Three foam control surfaces on each aeroplane, two ailerons and the rudder, need a lever for their pushrods, which makes 9,000 a year. The lever is fixed 15 mm behind the hinge line, where it grips 8 mm of foam; the foam's two faces each lean 6°, closing toward the trailing edge. On the far face lies a plate 1.4 mm thick with a slot of 6.9 x 2.25 mm. The rod's swivel has a neck 2.6 mm across and 2.4 mm long between its shoulders, and must sit 15 mm forward of the fixing and 16.5 mm from the middle of the foam. A stalled servo pushes with 13 N, in a line 3.4 mm to one side of the lever's middle.

The swivel has to sit over the hinge line for even throw both ways, so the blade leans forward 15 mm from its foot to the eye. It is 2 mm thick, which leaves 0.2 mm of play at each shoulder of the neck, and the eye is bored 2.8 mm.

Because the rod pulls off to one side, it bends and twists the narrow part of the blade: 13 N x 3.4 mm is 44 N mm, or about 12 MPa if all of it bends a section of 5.7 x 2 mm. Glass-filled nylon takes that easily and wears well at the eye. Injection moulding suits 9,000 identical pieces.

A foot of 15 x 8 x 1.4 mm, tilted 6° to lie flat on the foam, spreads the load. From it a 6 mm wide tongue runs through the foam into the far plate's slot and ends 0.4 mm below the plate's outer face, so glue can cover it. That is at the tongue's middle: its end is square and the plate leans 6°, so the depth runs from 0.7 mm at the front to 0.1 mm at the rear, where the glue is only a film. The foam is clamped between two plates.

The part in CadQuery (millimetres):

```python
"""Horn."""

import cadquery as cq

HORN_T, HORN_HOLE, HORN_AT, HORN_PLATE, HORN_TONGUE, HORN_WEDGE, HORN_GRIP = 2, 16.5, 15, (15, 8, 1.4), 6, 6, 8
HORN_EYE = 2.8


def horn_seat(side):
    return cq.Location((0, 0, side * HORN_GRIP / 2), (0, side * HORN_WEDGE, 0))


def make_horn():
    """The blade passes through the foam, between its foot and the backing plate."""
    long, wide, thick = HORN_PLATE
    foot, top = -HORN_GRIP / 2 - thick / 2, HORN_GRIP / 2 + thick - 0.4
    blade = (
        cq.Workplane("XZ")
        .polyline([
            (-HORN_TONGUE / 2, top), (-HORN_TONGUE / 2, foot), (-long / 2 + 1, foot - 0.6),
            (-HORN_AT - 2.3, -HORN_HOLE + 1.8), (-HORN_AT + 1.5, -HORN_HOLE - 2.5),
            (long / 2 - 1, foot + 0.6), (HORN_TONGUE / 2, foot), (HORN_TONGUE / 2, top),
        ])
        .close()
        .extrude(HORN_T / 2, both=True)
    )
    boss = cq.Workplane("XZ").center(-HORN_AT, -HORN_HOLE).circle(3).extrude(HORN_T / 2, both=True)
    eye = cq.Workplane("XZ").center(-HORN_AT, -HORN_HOLE).circle(HORN_EYE / 2).extrude(HORN_T, both=True)
    plate = (
        cq.Workplane(cq.Plane(horn_seat(-1)))
        .rect(long, wide)
        .extrude(-thick)
    )
    return blade.union(boss).cut(eye).union(plate)


result = make_horn()
```
